Each of the two wiping pads of a window cleaning robot needs a carrier that turns it and lets air be sucked through. Datum: glass plane on the turning axis; mm.

1. A steel drive cup, hexagon 10 across flats with 0.6 corner radii, lies at z 6.5 to 16 and turns the part with up to 2 N m.
2. An M3 screw head, 5.6 wide and 2.4 high, sits under the cup. The wet cloth's back is at z 3.
3. A rubber lip runs on the top face at radius 49 to 49.6, z 14.5.
4. The base above is at z 18, with an air port inside radius 40. A 6 mm shaft comes down through it into the cup. Four screw heads, none nearer the axis than R8.9, and the lip's seat at R41.5 to 43 hang from it to z 15.6.
5. A removable pad ring surrounds it: floor z 6.2, bore R57.2. Six barbs reach in to R56.3 at z 14.3, facing down at 55°, and may spring out 0.7. Its 72 pointed teeth, R51.6 to 53.4, have tips at z 12.2, 50° flanks and gaps of at least 1.4.
6. Suction 2.8 kPa; 120,000 a year.

Two newton metres must pass from steel into a light part, so the ABS is moulded round the cup. Only one half of each flat bears, 2.54 x 9.5 mm, and the pressure rises from nothing at its middle to 3 x 2000/(6 x 9.5 x 2.54²) = 16 MPa at the corner; ABS yields at about 40. The hub laps both ends of the cup, which cannot slip out, and its lower collar ends at z 3.6, beyond the screw head, so the head stays off the cloth.

A 2 mm web gives the lip a plain track. Twelve openings between R16 and R39 pass the air.

Twelve spokes under the web do three jobs: they stiffen it, keep the cloth from being drawn in, and drive the ring. Their lower edges are pointed at 50°, so they slide off the teeth into the gaps at any starting angle. Each then carries 2/(12 x 0.0525) = 3 N.

The rim swells from R56.2 to a bead of R57, which spreads the barbs gently by 0.7 mm. A 55° chamfer above gives them their hold. Everything draws along the axis.

The part in CadQuery (millimetres):

```python
"""Disc. Its hub is moulded round the drive bush, and laps both of its ends."""

import math
import cadquery as cq

BASE_Z = 18
FLOOR_T = 2
FLOOR_Z = BASE_Z + FLOOR_T
PORT_R = 40
CLOTH_T = 3
DISC_R, DISC_TOP, DISC_T, DISC_FOOT = 57, 14.5, 2, 6.2
DISC_WAIST, DISC_RAMP, DISC_PARTING, DISC_CHAMFER = 56.2, 11, 13.6, 0.9  # the rim swells from its waist to a bead
SPOKES, SPOKE_T = 12, 1.3
TOOTH_SLOPE = 50
HOLD_ANGLE = 55
HUB_TOP, HUB_MOUTH, BUSH_TOP, BUSH_FLOOR, BUSH_AF = 17, 8, 16, 1.5, 10
MOTOR_Z = FLOOR_Z
SHAFT_OUT = 12
SHAFT_END = MOTOR_Z - SHAFT_OUT
BUSH_Z = SHAFT_END - BUSH_FLOOR


def tan(angle):
    return math.tan(math.radians(angle))


def revolved(points):
    """A half-section of (radius, height) points, revolved about Z."""
    return cq.Workplane("XZ").polyline(points).close().revolve(360, (0, 0), (0, 1))


def hexagon(across, z, height):
    return (
        cq.Workplane("XY", origin=(0, 0, z))
        .polygon(6, across / math.cos(math.radians(30)))
        .extrude(height)
        .edges("|Z")
        .fillet(0.6)
    )


web, guard, mouth, inner = DISC_TOP - DISC_T, CLOTH_T + 0.6, HUB_MOUTH / 2, DISC_WAIST - 1.9
side = SPOKE_T / 2 - 0.1
shoulder = BUSH_Z + side * tan(TOOTH_SLOPE)

# its pointed edge slides down the crown's teeth into a gap, and drives the ring
spoke = (
    cq.Workplane("YZ", origin=(6.5, 0, 0))
    .polyline([(-SPOKE_T / 2, web), (-side, shoulder), (0, BUSH_Z), (side, shoulder), (SPOKE_T / 2, web)])
    .close()
    .extrude(inner - 6)
    .edges("<Z")
    .fillet(0.2)
)

disc = revolved([
    (3.2, BUSH_Z), (3.3, guard), (5, guard), (5.1, BUSH_Z - 1.2), (7.1, BUSH_Z - 1.2), (7.3, web),
    (inner, web), (inner + 0.15, DISC_FOOT), (DISC_WAIST - 0.4, DISC_FOOT),
    (DISC_WAIST - 0.06, DISC_FOOT + 0.6), (DISC_WAIST, DISC_RAMP), (DISC_R, DISC_PARTING),
    (DISC_R - 0.04, DISC_TOP - DISC_CHAMFER / tan(HOLD_ANGLE)), (DISC_R - 0.04 - DISC_CHAMFER, DISC_TOP),
    (7.3, DISC_TOP), (7.2, HUB_TOP), (mouth + 0.5, HUB_TOP), (mouth, BUSH_TOP),
])
disc = disc.edges("%CIRCLE").filter(lambda e: abs(e.Center().z - web) < 1e-3).fillet(0.6)

for i in range(SPOKES):  # the spokes also keep the cloth from being drawn in
    disc = disc.union(spoke.rotate((0, 0, 0), (0, 0, 1), i * 360 / SPOKES))

air = (  # air openings
    cq.Sketch()
    .circle(PORT_R - 1)
    .circle(16, mode="s")
    .parray(PORT_R / 2, 0, 360, SPOKES)
    .rect(PORT_R, 4, mode="s")
    .reset()
    .vertices()
    .fillet(1.5)
)
disc = disc.cut(cq.Workplane("XY", origin=(0, 0, web)).placeSketch(air).extrude(DISC_T))
disc = disc.cut(hexagon(BUSH_AF, BUSH_Z, BUSH_TOP - BUSH_Z))

result = disc
```
